A camera head turns on a hollow spindle, and a slip ring stands still in the middle of it. The slip ring's rotor must turn with the head; otherwise its flat cable twists off. Design the link between them.

From the pan axis, on the head's flat floor: the rotor comes up through a 14 mm hole. It is a 6.4 mm tube with two flats, 4.1 mm across, and ends 1.5 mm above the floor. A pilot hole for a 2.2 mm screw lies 26 mm in front of the axis. Three screw heads of 5.7 mm diameter stand at 17.5 mm radius, at 60, 180 and 300 degrees from the front.

The rotor's drag is below 0.02 N·m. It must not be pushed sideways, since its own bearings are tiny. Dry, enclosed, 200 a year.

Drag of 0.02 N·m at 26 mm is under 1 N, so any thin sheet is strong enough. The rotor rises only 1.5 mm above the floor, so I take 1 mm steel, which still grips the flats over its full thickness. It is laser-cut flat and zinc plated.

A 7 × 4.5 mm slot fits over the rotor with 0.2 mm free at each flat and 0.3 at each end. This play keeps side force off the rotor's bearings; the few degrees of slack do no harm to a cable.

One 2.4 mm hole at 26 mm takes the screw. A second is not needed: the drag turns the arm with 0.02 N·m at most, and a clamp of 100 N with a friction of 0.2 at 1.6 mm radius holds 0.03. The rotor must not hold the arm, so keep the play even at both flats while the screw is tightened; off centre, one flat drives alone and pushes the rotor sideways. The arm is 36 mm long, 10 mm wide at the slot and 7.5 at the screw, and passes between the three screw heads.

CAD program (CadQuery, mm):

```python
"""Rotor arm. Makes the slip ring's rotor turn with the head, so that the flat cable does not twist."""

import cadquery as cq

CLEAR = {2: 2.4, 2.5: 2.9, 3: 3.4, 4: 4.5, 5: 5.5, 6: 6.6}  # ISO 273 clearance holes

ARM_SCREW_X = 26

result = (
    cq.Workplane("XY")
    .polyline([(-6, -5), (8, -5), (ARM_SCREW_X + 4, -3.5), (ARM_SCREW_X + 4, 3.5), (8, 5), (-6, 5)])
    .close()
    .extrude(1)
    .edges("|Z")
    .edges("<X or >X")
    .fillet(2)
    .faces(">Z")
    .workplane(origin=(0, 0, 1))
    .placeSketch(cq.Sketch().rect(7, 4.5).vertices().fillet(0.5))
    .cutThruAll()
    .pushPoints([(ARM_SCREW_X, 0)])
    .hole(CLEAR[2])
)
```
